This part closes the top of a cable stripper's cabinet, 400 mm wide and 1210 mm long with 22 mm corners, and keeps conductive braid from the electrics below. From the centre line (right positive) and the cabinet's front, it meets a level frame of 31.75 mm tubes underneath; eight seats of 28 mm diameter, which carry the mechanism's bed from the frame, rising through it at ±148.7 and 130, 400, 660 and 1125 mm; a scrap chute, open from -62 to 128 and from 200 to 583 mm; and split cable glands, made for 40 mm holes in 3 mm sheet, at (-142, 730), (142, 780) and (-55, 1128). It holds the chute and two hood lugs, each pulled with up to 200 N, hands touch its edges, and 150 are needed a year.

The bed's weight goes through the seats into the frame, so the deck only has to close the cabinet and hold light parts. A flat sheet does this, because the tubes beneath stiffen it.

I make it 3.04 mm thick, which suits the glands. All openings are laser-cut in one go from low-carbon steel sheet:

- Eight holes of 28.5 mm let the seats through with 0.25 mm all round, so the bed can rest on them and not on the sheet.
- The scrap opening, 190 x 383 mm, matches the chute's inside, so its straight sides leave no ledge for braid.
- Three 40 mm holes take the glands, which close round the cables after the plugs have passed.

The outline covers the full 400 x 1210 mm, so the deck lies on top of the wall sheets. Its upper edges are brushed to a 0.3 mm break for the hands. It is welded to the frame and powder coated with the cabinet.

The part in build123d (millimetres):

```python
"""Deck."""

from build123d import *

SHEET = 1.52
DECK_T = 3.04
TUBE = 31.75
EDGE_BREAK = 0.3
CAB_W, CAB_L, CAB_R = 400, 1210, 22
WALL_X = CAB_W / 2 - SHEET
FRAME_X = WALL_X - TUBE
DROP_X0 = -62
DROP_X1 = 128
DROP_Y0 = 200
DROP_Y1 = 583
FRONT_Y = 50
BED_SEAT_D = 28
BED_PAD = 36
BED_SCREW_YS = (130, 400, 660, 1125)
BED_SCREWS = [(s * (FRAME_X - BED_PAD / 2), y) for s in (-1, 1) for y in BED_SCREW_YS]
DROP_R = 10
CABLE_WAYS, ENTRY_HOLE = [(-142, 730), (142, 780), (-55, 1128)], 40
UP = (0, 0, 1)
BACK = (0, 1, 0)
RIGHT = (1, 0, 0)
ON = (Align.CENTER, Align.CENTER, Align.MIN)


def facing(at, way, x=None):
    """A place whose z axis looks along way."""
    way = Vector(way).normalized()
    x = Vector(x or (BACK if abs(way.X) > 0.9 else RIGHT))
    return Plane(at, x_dir=x - way * x.dot(way), z_dir=way).location


def outline(*corners):
    """A sketch through corners (u, v), or (u, v, radius) where they are rounded."""
    with BuildSketch() as sketch:
        Polygon(*[c[:2] for c in corners], align=None)
        for u, v, radius in (c for c in corners if len(c) > 2):
            fillet(sketch.vertices().sort_by_distance((u, v, 0))[0], radius)
    return sketch.sketch


def prism(sketch, axis, start, end, mode=Mode.ADD):
    """Extrudes a sketch along x (drawn in y, z), y (drawn in x, z) or z."""
    plane, way = {"x": (Plane.YZ.offset(start), RIGHT), "y": (Plane.XZ.offset(-start), BACK), "z": (Plane.XY.offset(start), UP)}[axis]
    extrude(plane * sketch, amount=end - start, dir=way, mode=mode)


def rounds(points, way, d, length, mode=Mode.ADD):
    with Locations(*[facing(p, way) for p in points]):
        Cylinder(d / 2, length, align=ON, mode=mode)


def holes(points, way, d, depth):
    rounds(points, way, d, depth, Mode.SUBTRACT)


def window(u0, u1, v0, v1, *radius):
    return outline((u0, v0, *radius), (u1, v0, *radius), (u1, v1, *radius), (u0, v1, *radius))


def break_edges(sheet, side, size, seams=()):
    """Chamfers the cut edges of a sheet, on the side nearest to a point and on over its bends. Edges in the planes of seams, where it butts on another, stay square."""
    if not size:
        return
    faces = {face: face.edges() for face in sheet.faces()}
    skin = [sheet.faces().sort_by_distance(side)[0]]
    for face in skin:
        for edge in face.outer_wire().edges():
            skin += [other for other in faces if other not in skin and edge in faces[other] and other.normal_at(edge @ 0.5).dot(face.normal_at(edge @ 0.5)) > 0.999]
    edges = [edge for face in skin for edge in faces[face]]
    chamfer([edge for edge in edges if edges.count(edge) == 1 and not any(seam.contains(edge @ 0.5, 0.01) for seam in seams)], size)


def level(points, z):
    return [(x, y, z) for x, y in points]


broken = EDGE_BREAK

with BuildPart() as deck:
    prism(window(-CAB_W / 2, CAB_W / 2, 0, CAB_L, CAB_R), "z", 0, DECK_T)
    prism(window(DROP_X0, DROP_X1, DROP_Y0, DROP_Y1, DROP_R), "z", 0, DECK_T, Mode.SUBTRACT)
    holes(level(BED_SCREWS, 0), UP, BED_SEAT_D + 0.5, DECK_T)
    holes(level(CABLE_WAYS, 0), UP, ENTRY_HOLE, DECK_T)
    break_edges(deck, (0, FRONT_Y, DECK_T), broken)

result = deck.part
```
